The last wheel of a steering servo and its output shaft. It swings ±90° and takes 0.37 N m in a blow. Heights in mm are from the wheel's underside.

- Driven at 26:7 by a steel pinion, 6.6 away: 7 teeth, module 0.4, 25°, shift +0.5, from −0.4 to 2.6. The nearest wall stands 5.58 from the axis.
- Lower bearing: a fixed sleeve, bore 3.04, outside 5.9, standing up to 1.4. On the side away from the pinion it has a rib 36° wide, out to radius 3.75, which must stop the swing at ±96°.
- Upper bearing: bronze, bore 5.0, from 2.75 to 4.75.
- A sensor's slit shaft, 1.5 across with a 0.35 flat, enters from below to 2.05 and must have no play.
- A plastic hub grips a 20-tooth spline, 4.8 over 4.2, from 5.45 to 7.35. An M1.6 screw, thread 2.5 long, enters the end face and is pulled outward with 50 N.

200,000 a year.

The teeth carry 0.37 / 0.0052 = 71 N. The shift leaves them 0.64 mm thick at the root, and a load at the tip acts 0.75 mm above it: 6 × 71 × 0.75 / (2.5 × 0.64²) = about 310 MPa, so plastic is out. Wheel, spline and flatted blind socket in one piece suit metal injection moulding. The steel is 420, hardened to 48 HRC for the flanks.

The wheel is 2.5 mm wide and 10.9 mm across, 0.1 mm off the nearest wall. A groove 1.4 mm deep in its underside takes the fixed sleeve and leaves a 3 mm spigot in the middle as the lower journal. So the bearing costs no height. The groove is wider over 228°, and its ends meet the rib at ±96°. Some 0.7 mm of steel remains under the teeth there.

The socket is moulded at 1.47 mm, so the slit shaft springs into it without play. The upper journal is 4.96 mm.

The screw's hole is drilled and tapped before hardening. It stops about 0.8 mm above the socket.

CAD program (CadQuery, mm):

```python
"""Output gear."""

import math
import cadquery as cq

LEAD_IN = 0.3
STAGES = [(0.3, 8, 33), (0.3, 9, 34), (0.3, 8, 35), (0.4, 7, 26)]
PRESSURE_ANGLE = 25
SHIFTS = [0.4, 0.7, 0.45, 0.5]  # thicken the pinions' teeth and thin the wheels'
PINION_TIPS, WHEEL_TIPS = [1.25, 1.47, 1.28, 1.28], [0.75, 0.55, 0.75, 0.65]  # addenda, in modules
BACKLASH, TIP_ROOM = 0.18, 0.25  # in modules: every mesh runs from 0.06 under its centre distance to 0.11 over it
FACES = [0.8, 1.2, 1.1, 2.5]  # widths of the four wheels
GEAR_GAP = 0.4
GEAR2_Z = 21.15
GEAR3_Z = GEAR2_Z + FACES[1] + GEAR_GAP
OUTPUT_Z = GEAR3_Z + FACES[2] + GEAR_GAP
JOURNAL_D, JOURNAL_PLAY = 5.0, 0.04
SPLINE_TEETH = 20
SPLINE_D = 4.8
SPLINE_ROOT = 4.2
SPLINE_TOP = 31.6
SPIGOT_D = 3.0
GROOVE_D = 6.2
GROOVE_H = 1.4
STOP_R, STOP_HALF, STOP_AT, STOP_PLAY = 3.75, 18, 96, 0.15  # a rib behind the fixed sleeve runs in a wider part of the groove
HUB_Z = 29.7
SAVER_SCREW_D = 1.6
SAVER_PITCH = 0.35
TAP_DEPTH = 3.2
DRILL_DEPTH = 4.0
TAP_SINK = 0.05
POT_SHAFT_D = 1.5
POT_FLAT = 0.35
POT_KEY_L = 2.2
KEY_GRIP = 0.03


def tan(angle):
    return math.tan(math.radians(angle))


def at(r, angle):
    return r * math.cos(math.radians(angle)), r * math.sin(math.radians(angle))


def turned(points):
    """A solid of revolution about the upright axis, from (radius, z) points."""
    return cq.Workplane("XZ").polyline(points).close().revolve(360, (0, 0, 0), (0, 1, 0))


def back_sector(radius, half_angle):
    """A sector about the origin, whose middle points along -x."""
    return (
        cq.Workplane("XY")
        .lineTo(*at(radius, 180 - half_angle))
        .threePointArc((-radius, 0), at(radius, 180 + half_angle))
        .close()
    )


def toothed(module, teeth, shift, addendum, dedendum, phase):
    """An involute outline with round roots; a tooth points along phase."""
    alpha = math.radians(PRESSURE_ANGLE)
    pitch_r, step = module * teeth / 2, 360 / teeth
    base_r, tip_r, root_r = pitch_r * math.cos(alpha), pitch_r + module * addendum, pitch_r - module * dedendum
    thickness = math.pi / 2 + 2 * shift * math.tan(alpha) - BACKLASH / 2

    def half_angle(r):
        roll = math.acos(min(base_r / r, 1))
        return math.degrees(thickness / teeth + math.tan(alpha) - alpha - math.tan(roll) + roll)

    foot_r = root_r + 0.2 * module
    radii = [foot_r + (tip_r - foot_r) * k / 6 for k in range(7)]
    outline = cq.Workplane("XY")
    for a in (phase + k * step for k in range(teeth)):
        rising = [at(r, a - half_angle(r)) for r in radii]
        falling = [at(r, a + half_angle(r)) for r in reversed(radii)]
        outline = (
            outline.spline(rising)
            .threePointArc(at(tip_r, a), falling[0])
            .spline(falling)
            .threePointArc(at(root_r, a + step / 2), at(foot_r, a + step - half_angle(foot_r)))
        )
    return outline.close()


def wheel(stage, toward):
    """A stage's wheel, with a gap toward its pinion."""
    module, _, teeth = STAGES[stage]
    return toothed(module, teeth, -SHIFTS[stage], WHEEL_TIPS[stage], PINION_TIPS[stage] + TIP_ROOM, toward + 180 / teeth)


def flatted(d, flat, play=0.0):
    """The section of a shaft's end with one flat."""
    r = (d + play) / 2
    x = r - flat
    y = math.sqrt(r**2 - x**2)
    return cq.Workplane("XY").moveTo(x, y).threePointArc((-r, 0), (x, -y)).close()


def spline_outline(z):
    """The output's serration, with flat crests and roots."""
    step = 360 / SPLINE_TEETH
    corners = [(SPLINE_ROOT, -0.38), (SPLINE_D, -0.12), (SPLINE_D, 0.12), (SPLINE_ROOT, 0.38)]
    points = [at(d / 2, (k + part) * step) for k in range(SPLINE_TEETH) for d, part in corners]
    return cq.Workplane("XY", origin=(0, 0, z)).polyline(points).close()


def output_blank():
    """The output gear as it is sintered, before its screw's hole is drilled and tapped."""
    shoulder, top = HUB_Z - 0.1 - OUTPUT_Z, SPLINE_TOP - OUTPUT_Z
    # The groove for the fixed sleeve; the ends of its wider part are the stops
    spigot = cq.Workplane("XY").circle(SPIGOT_D / 2).extrude(GROOVE_H).faces("<Z").chamfer(LEAD_IN)
    groove = (
        cq.Workplane("XY")
        .circle(GROOVE_D / 2)
        .extrude(GROOVE_H)
        .union(back_sector(STOP_R + STOP_PLAY, STOP_AT + STOP_HALF).extrude(GROOVE_H))
        .cut(spigot)
    )
    journal = (JOURNAL_D - JOURNAL_PLAY) / 2
    cone_h = LEAD_IN + POT_FLAT
    return (
        wheel(3, 0)
        .extrude(FACES[3])
        .cut(groove)
        .union(turned([(0, FACES[3]), (journal, FACES[3]), (journal, shoulder - 0.15), (journal - 0.05, shoulder), (0, shoulder)]))
        .union(spline_outline(shoulder).extrude(top - shoulder))
        .cut(turned([(SPLINE_ROOT / 2 - 0.1, top), (SPLINE_D / 2 + 0.1, top - LEAD_IN), (SPLINE_D / 2 + 0.1, top)]))
        .cut(flatted(POT_SHAFT_D, POT_FLAT, -KEY_GRIP).extrude(POT_KEY_L))
        .cut(turned([(0, 0), (POT_SHAFT_D / 2 + LEAD_IN, 0), (POT_SHAFT_D / 2 - POT_FLAT - 0.05, cone_h), (0, cone_h)]))
    )


top, core = SPLINE_TOP - OUTPUT_Z, (SAVER_SCREW_D - SAVER_PITCH) / 2
screw_hole = turned([
    (0, top),
    (SAVER_SCREW_D / 2 + TAP_SINK, top),
    (SAVER_SCREW_D / 2, top - TAP_SINK),
    (SAVER_SCREW_D / 2, top - TAP_DEPTH),
    (core, top - TAP_DEPTH),
    (core, top - DRILL_DEPTH),
    (0, top - DRILL_DEPTH - core * tan(31)),
])

result = output_blank().cut(screw_hole)
```
